Upper side member of a care bed's chassis, behind the hip; 40 a year, one per side.

- Datum: front face of the rear leg, a 40 mm square tube. Distances run toward the foot end.
- The rail butts against the leg. Its top lies level with the leg's top.
- The front side member, 40 mm wide, lies on top of this rail. Its rear end is at 525 mm, and it runs on forward.
- When the backrest is flat, a rail bracket comes down to 35 mm above the leg's top; at least 25 mm must stay open for fingers.
- A cover screws to the top at 40 and 280 mm, and a side panel to the outer face at 550 mm, 20 mm below the top. All use 4.2 mm tapping screws.
- Load: up to 1,000 N from the seat at 550 mm; the front leg stands 1,140 mm from the rear one, centre to centre.

Between the leg and the front member this rail works alone as a beam. With 1,000 N at 550 mm, the rear leg carries 1,000 × 570 / 1,140 = 500 N. At the end of the front member, 545 mm from the leg's centre, the moment is 272 N m. A 40 by 40 by 2 mm tube with rounded corners has a section modulus of 3,470 mm³, so it sees 78 MPa. S235 is ample, and the width matches both neighbours for welding.

The rail is sawn square to 670 mm. That puts 145 mm of it under the front member, so the moment passes through two long side welds instead of one butt joint. Its flat top stays level with the leg and takes nothing from the 35 mm below the bracket.

The 3.3 mm pilot holes suit the tapping screws: two in the top wall, and one drilled through both side walls, so the same rail fits left or right.

The part in CadQuery (millimetres):

```python
"""Rear rail.

y runs toward the head end; the brief's datum, the front face of the rear leg, is at y = 1140.
z = 0 is the rail's mid-height, 20 below the leg's top.
"""

import cadquery as cq

TUBE = 40
TUBE_WALL = 2
REAR_Y = 1160
LENGTH = REAR_Y + TUBE / 2
TOP_Z, TOP_H = 620, 60
REAR_RAIL_Y = 470
LEG_TOP = TOP_Z - TOP_H
FLOOR_Z = 275  # top of the lower frame
PANEL_MIDDLE = [(LENGTH / 2, FLOOR_Z - TUBE / 2), (LENGTH / 2, LEG_TOP - TUBE / 2)]  # screws in the rails
LID_SCREW_Y = (860, 1100)
PILOT = 3.3  # for 4.2 tapping screws in steel


def across(y):
    """The workplane at y whose axes are x and z; it is extruded toward -y."""
    return cq.Workplane("XZ", origin=(0, y, 0))


def tube(y, w, h, wall, length):
    outer = across(y).rect(w, h).extrude(length).edges("|Y").fillet(2 * wall)
    inner = across(y).rect(w - 2 * wall, h - 2 * wall).extrude(length).edges("|Y").fillet(wall)
    return outer.cut(inner)


def make_rear_rail():
    end = REAR_Y - TUBE / 2
    rail = tube(end, TUBE, TUBE, TUBE_WALL, end - REAR_RAIL_Y)
    panel_bore = (
        cq.Workplane("YZ", origin=(-TUBE / 2, PANEL_MIDDLE[1][0], 0))
        .circle(PILOT / 2)
        .extrude(TUBE)
    )
    lid_bores = (
        cq.Workplane("XY", origin=(0, 0, TUBE / 2))
        .pushPoints([(0, y) for y in LID_SCREW_Y])
        .circle(PILOT / 2)
        .extrude(-2 * TUBE_WALL)
    )
    return rail.cut(panel_bore).cut(lid_bores)


result = make_rear_rail()
```
